- Job: holds a small roller behind the drive axle of a 200 kg floor-cleaning robot, to catch it if its nose lifts.
- Datum: the floor under the axle. The leg hangs from a steel chassis plate whose underside is 181 mm up; above the leg, the plate reaches nearly 240 mm behind the axle.
- Roller axis: 160 mm behind the axle, 50 mm up. The roller is 50 mm across and 20 wide, beside the leg, on a 10 mm shoulder screw with 13 mm of M8 thread.
- Load: 650 N upward on one roller, with 130 N sideways at the floor as the robot turns.
- Wet, gritty floors with detergent.
- 600 a year.

The leg has to reach 131 mm down from the plate and resist bending across its thickness, because the roller hangs on one side. A flat plate of 5 mm S235 does it, laser-cut, tapped M8, welded under the chassis and powder-coated with it.

The roller's middle is 12.5 mm from the sheet's middle. At the hole that gives 650 × 12.5 + 130 × 25 = 11.4 N m. The section there is 36.5 mm wide less the 8 mm hole, so 28.5 × 5² / 6 = 119 mm³ and 96 MPa, about 40 % of yield.

Above the hole the side force gains leverage, so the leg widens upward to 98 mm at the weld. Most of that width lies toward the axle. The lower corners are rounded to 12 mm and end 14 mm below the roller's axis, so the roller, not the leg, meets the floor. The M8 thread leaves room for a lock nut behind the plate.

The model, in OpenSCAD:

```openscad
// Tip leg. Welded under the plate, behind the axle.

$fn = 96;

THICK = 5;
FLOOR_Z = 186;
PLATE_Z = FLOOR_Z - THICK;
// two rollers behind the axle catch the robot if it rears, and clear the foot of a ramp
TIP_ROLLER_AT = [150, 160];
TIP_ROLLER_D = 50;
TIP_ROLLER_GAP = 25;

y = TIP_ROLLER_AT[1];
z = TIP_ROLLER_GAP + TIP_ROLLER_D / 2;

top = [[y + 34, PLATE_Z], [y - 64, PLATE_Z]];
foot = [[y - 15, z - 14], [y + 15, z - 14]];
foot_r = 12;

// Rounded at the foot, sharp where it meets the plate.
module outline() {
    hull() {
        offset(r = foot_r) offset(delta = -foot_r)
            polygon(concat(top, foot));
        polygon(concat(top, [[y, z]]));
    }
}

rotate([90, 0, 90])
    linear_extrude(height = THICK, center = true)
        difference() {
            outline();
            translate([y, z]) circle(r = 4);
        }
```
